At the lower end of a seam welder's ram, one piece joins the ram, two guide rods and the welding head.

Positions are from the ram's axis; angles from the x axis.

- Above: ram, 70 mm across, with four M10 threads on a 44 mm circle at 45°. Guide rods, 32 mm, at x = ±145, each with an M12 thread. The rods must shift at least 0.5 mm sideways to find their bushes before they are tightened.
- Below: a flat copper plate 238 mm across, which covers the ram's screws. On a 190 mm circle it has M12 bolts at 0°, 105°, 180° and 255°, and 10 mm dowels at ±50°.
- Loads: 7.85 kN down the ram's axis; at most 2.1 kN sideways, 320 mm below this part.
- Splash water; the head comes off for service.
- 30 a year.

Everything meets in one plane, so the part is a single 25.4 mm plate: a 238 mm disc to match the copper, with ears 60 mm wide that reach 170 mm each way for the rods. It is milled from C45 and hard-chromed against splash water.

The ram sits in a recess 70 mm across and 3 mm deep, which centres it and takes sideways load off its screws. The 2.1 kN push acts about 342 mm below that seat, 720 N·m in all. The furthest pair of M10 screws then takes about 6.2 kN each, well within what they can carry.

The ram's screw heads are sunk 11 mm from below, because the copper plate must lie flat over them. The rods get 34 mm recesses and 13.5 mm holes, so each can move 0.75 mm before its screw is tightened. The two dowels bring the head back to the same line after service; their holes go right through.

The part in CadQuery (millimetres):

```python
"""Ram flange."""

import cadquery as cq
from math import cos, radians, sin

SIDES = (1, -1)


def polar(radius, angle):
    return radius * cos(radians(angle)), radius * sin(radians(angle))


T25 = 25.4
CLEAR = {3: 3.4, 4: 4.5, 5: 5.5, 6: 6.6, 8: 9, 10: 11, 12: 13.5}
SINK = {6: 7, 10: 11, 12: 13}  # depth of a counterbore
RAM_D = 70
ROD_X = 145
ROD_D = 32
ROD_END_X = 170
FLANGE_D = 238
FLANGE_EAR_W = 60
FLANGE_RECESS = 3
RAM_SCREWS = [polar(22, 45 + 90 * k) for k in range(4)]
STACK_R = 95
STACK_BOLTS, STACK_SCREW = [polar(STACK_R, a) for a in (0, 105, -105)], polar(STACK_R, 180)
DOWEL_D = 10
STACK_DOWELS = [polar(STACK_R, s * 50) for s in SIDES]
ROD_SEAT_D = ROD_D + 2  # lets a guide rod find its bushes before its screw is tightened

rods = [(s * ROD_X, 0) for s in SIDES]

ears = (
    cq.Workplane("XY")
    .rect(2 * ROD_END_X, FLANGE_EAR_W)
    .extrude(-T25)
    .edges("|Z")
    .fillet(2)
)
part = (
    cq.Workplane("XY")
    .circle(FLANGE_D / 2)
    .extrude(-T25)
    .union(ears)
    .edges("|Z")
    .filter(lambda e: abs(e.Center().x) < FLANGE_D / 2)
    .fillet(10)
)

part = (
    part.faces(">Z").workplane(origin=(0, 0, 0))
    .circle(RAM_D / 2)
    .cutBlind(-FLANGE_RECESS)
    .faces(">Z").workplane(origin=(0, 0, 0))
    .pushPoints(rods)
    .circle(ROD_SEAT_D / 2)
    .cutBlind(-FLANGE_RECESS)
    .faces(">Z").workplane(origin=(0, 0, 0))
    .pushPoints(STACK_DOWELS)
    .hole(DOWEL_D)
    .faces(">Z").workplane(origin=(0, 0, 0))
    .pushPoints([*STACK_BOLTS, STACK_SCREW])
    .cboreHole(CLEAR[12], 20, SINK[12])
)

part = (
    part.faces("<Z").workplane(origin=(0, 0, -T25))
    .pushPoints(RAM_SCREWS)
    .cboreHole(CLEAR[10], 18, SINK[10])
    .faces("<Z").workplane(origin=(0, 0, -T25))
    .pushPoints(rods)
    .cboreHole(CLEAR[12], 20, SINK[12])
)

result = part
```
